A screw jack's input shaft drives a bronze wheel at 8:1, with the axes 60 mm apart. The wheel has 16 right-hand teeth for a two-start worm of 15.708 mm axial pitch, 20° flanks and 38 mm pitch diameter. Its throated tips come within 14 mm of this shaft's axis. Distances along the shaft are from the plane through the wheel's axis, square to the shaft. Two tapered bearings, 25 mm in bore and 18 mm wide, sit against faces at 48.75 mm either way. A lip seal runs on 25 mm diameter at 78.5. A 25 mm coupling with an 8 x 7 x 40 mm key fits on the end, at 138. At the other end, a cap's inner face stands at 81. The shaft goes in last, through a 52 mm side bore, with the wheel already in place. It carries 147 N·m and 21 kN of thrust, at 250 rpm, and runs at up to 1,800 rpm when light. Build 300 a year.

Sliding under 21 kN calls for hard, smooth flanks on a tough core. I turn the shaft from quenched and tempered 42CrMo4, chase the threads on the lathe, then induction harden and polish them.

The threads are 48 mm across, which passes the 52 mm bore. The root is 26 mm, 1 mm clear of the wheel's tips. Torque twists it with 16 × 147,000 / (π × 26³) = 43 MPa. Bending is far worse. The wheel pushes with 21 kN along the shaft at 19 mm radius, 7.6 kN away from itself and 7.7 kN sideways, and the bearings take this about 52 mm either way. That makes (7.6 × 52 + 21 × 19) / 2 = 397 N·m in one plane and 7.7 × 52 / 2 = 200 N·m in the other, together 445 N·m, or 32 × 445,000 / (π × 26³) = 258 MPa, reversed each turn. So the root has R1.5 fillets, and the hardening must run down the flanks and through them without a break: at a fillet, the unhardened steel endures little more than this, if that.

Behind the 60 mm of thread, the shoulders for the bearings are 33 mm across. At 16.5 mm radius they would strike the wheel's tips on the way in. The thread gaps therefore run on through them, and the worm winds itself in.

The journals are 25.025 mm for a press fit, and the coupling end is 24.99 mm, so a bearing slides over it first. The keyway, 48 mm long, stops at 90, beyond the seal. The blind end stops at 78, clear of the cap.

The model, in build123d:

```python
"""Worm shaft. z = 0 is the middle of the threads; the keyway faces +X."""

import math
from build123d import *

SIDE_PRESS = 0.025
EDGE = 1  # lead-in chamfers
SIDE_BORE = 25
SIDE_T = 19.25
COVER_X = 76
COVER_SPIGOT_H = 8
STARTS = 2
MODULE = 5
PRESSURE_ANGLE = 20
WORM_PITCH_D, TIP_CLEARANCE, WORM_FILLET = 38, 1, 1.5  # the root's fillets end under the wheel's tips
WORM_LEAD = round(STARTS * math.pi * MODULE, 3)
WORM_D, WORM_ROOT = WORM_PITCH_D + 2 * MODULE, WORM_PITCH_D - 2 * (MODULE + TIP_CLEARANCE)
WORM_L, WORM_CORE = 60, 33
CUP_X = COVER_X - COVER_SPIGOT_H
SHOULDER_X = CUP_X - SIDE_T
SHAFT_D, SHAFT_END, JOURNAL_END = 25, 138, 86  # input 25 h7
BLIND_END = 78
KEY_W = 8
KEY_H = 7
KEYWAY_W, KEYWAY_DEPTH, KEYWAY_L, KEY_TURN = KEY_W - 0.03, 4, 48, 217  # 8 P9


def half_section(points):
    """A turned piece's half section through (diameter, z) points."""
    with BuildSketch(Plane.XZ) as section:
        with BuildLine():
            Polyline([(d / 2, z) for d, z in points], close=True)
        make_face()
    return section.sketch


WORM_FLANK = math.tan(math.radians(PRESSURE_ANGLE))
JOURNAL_D, INPUT_D, WORM_BEVEL = SIDE_BORE + SIDE_PRESS, SHAFT_D - 0.01, 4
WORM_INPUT_HALF = [(INPUT_D - 2 * EDGE, SHAFT_END), (INPUT_D, SHAFT_END - EDGE), (INPUT_D, JOURNAL_END), (JOURNAL_D, JOURNAL_END), (JOURNAL_D, SHOULDER_X), (WORM_CORE, SHOULDER_X),
                   (WORM_CORE, WORM_L / 2 + WORM_BEVEL), (WORM_D, WORM_L / 2)]
WORM_BLIND_HALF = [(JOURNAL_D - 2 * EDGE, -BLIND_END), (JOURNAL_D, EDGE - BLIND_END), *((d, -z) for d, z in WORM_INPUT_HALF[4:])]
GAP_TURN = 270 - KEY_TURN  # from the keyway round to a gap in the middle of the threads


def worm_gap(d):
    """The width of the gap between two threads of the worm, at a diameter."""
    return WORM_LEAD / STARTS / 2 + (d - WORM_PITCH_D) * WORM_FLANK


with BuildPart() as turn:
    with BuildLine() as path:
        Helix(WORM_LEAD, WORM_LEAD, WORM_PITCH_D / 2)
    with BuildSketch(Plane.XZ) as gap:
        with BuildLine():
            Polyline([(d / 2, way * worm_gap(d) / 2) for d, way in ((WORM_ROOT, -1), (WORM_D + 1, -1), (WORM_D + 1, 1), (WORM_ROOT, 1))], close=True)
        make_face()
        fillet(gap.vertices().group_by(Axis.X)[0], WORM_FILLET)
    sweep(path=path.line, is_frenet=True)
with BuildPart() as worm:
    revolve(half_section([(0, SHAFT_END), *WORM_INPUT_HALF, *WORM_BLIND_HALF[::-1], (0, -BLIND_END)]), Axis.Z)
    for start in range(STARTS):
        for lap in range(-2, 2):
            add(Pos(0, 0, lap * WORM_LEAD) * Rot(0, 0, GAP_TURN + start * 360 / STARTS) * turn.part, mode=Mode.SUBTRACT)
    with BuildSketch(Plane.YZ.offset(SHAFT_D / 2 - KEYWAY_DEPTH)):
        with Locations((0, SHAFT_END)):
            SlotOverall(2 * KEYWAY_L, KEYWAY_W, rotation=90)
    extrude(amount=KEY_H, mode=Mode.SUBTRACT)

result = worm.part
```
